The motor's own screws can't be reached once it is on the aircraft, so it needs an adapter between its base and the firewall, with fixings that can be reached from behind.

The datum is the shaft axis. The motor is 35 mm across. Its base has four M3 threads, 5 mm deep, on the two diagonals: one pair at 9.5 mm radius, the other at 12.5. The shaft's end, 4 mm across, stands 1.5 mm out of the base. The firewall is flat, with four 3.4 mm holes on the same diagonals at 21 mm radius. Between the diagonals it has air holes: 15 mm across, 16 mm above the axis, and 11 mm across, 13 mm to each side. Keep them as open as you can. Two lugs of the cowl, 9.4 mm across and 2.5 mm high, lie against the firewall 22.5 mm to each side of the axis and 20.5 mm below it. The motor's leads pass through a grommet 19.5 mm below the axis; its lip is 12.4 mm across and stands 1.2 mm proud. Clear all three.

Thrust is 15 N toward the firewall and torque 0.28 N m, next to a hot motor. We build 40 a year.

All eight holes lie on two diagonals, so the part is a cross of two arms, each 10 mm wide and 51 mm from tip to tip. They can't be longer: the lower ends clear the cowl's lugs by only 0.3 mm. The grommet lies between them, 2.6 mm clear. A disc would cover the air holes; the cross leaves most of them open.

The outer screws stand at 21 mm, clear of the motor's 17.5 mm radius, and can be driven from behind. The motor's screws go in from the firewall side and must end flush, or the cross would not lie flat. Their heads need countersinks 6.7 mm across and about 1.7 mm deep, and that sets the thickness: 2.5 mm leaves 0.8 mm of straight hole below the cone. An M3 x 6 screw then reaches 3.5 mm into the 5 mm thread.

Thrust passes straight through into the firewall, and the torque is only about 6 N a motor screw. I use 6061-T6 sheet because it doesn't creep when warm. It is laser-cut, then the motor's holes are drilled and countersunk. An 8 mm centre hole clears the shaft's end, and 4 mm fillets ease the inner corners.

CAD program (CadQuery, mm):

```python
"""Cross mount."""

import math
import cadquery as cq

CROSS_T = 2.5
CROSS_R = 21
CROSS_BOLTS = [(CROSS_R * math.cos(a), CROSS_R * math.sin(a)) for a in map(math.radians, (45, 135, 225, 315))]
MOTOR_BOLTS = [(x * r / CROSS_R, y * r / CROSS_R) for (x, y), r in zip(CROSS_BOLTS, (9.5, 12.5) * 2)]  # the 19 x 25 cross of a 35 mm outrunner
SUNK_D = 6.72  # ISO 10642 M3


def arm(angle):
    return cq.Workplane("XY").slot2D(2 * CROSS_R - 1 + 10, 10, angle).extrude(CROSS_T)


result = (
    arm(45)
    .union(arm(135))
    .edges("|Z")
    .edges(cq.selectors.BoxSelector((-8, -8, -1), (8, 8, CROSS_T + 1)))
    .fillet(4)
    .faces(">Z")
    .workplane(origin=(0, 0, CROSS_T))
    .pushPoints(CROSS_BOLTS)
    .hole(3.4)
    .pushPoints([(0, 0)])
    .hole(8)
    .pushPoints(MOTOR_BOLTS)
    .cskHole(3.4, SUNK_D, 90)
)
```
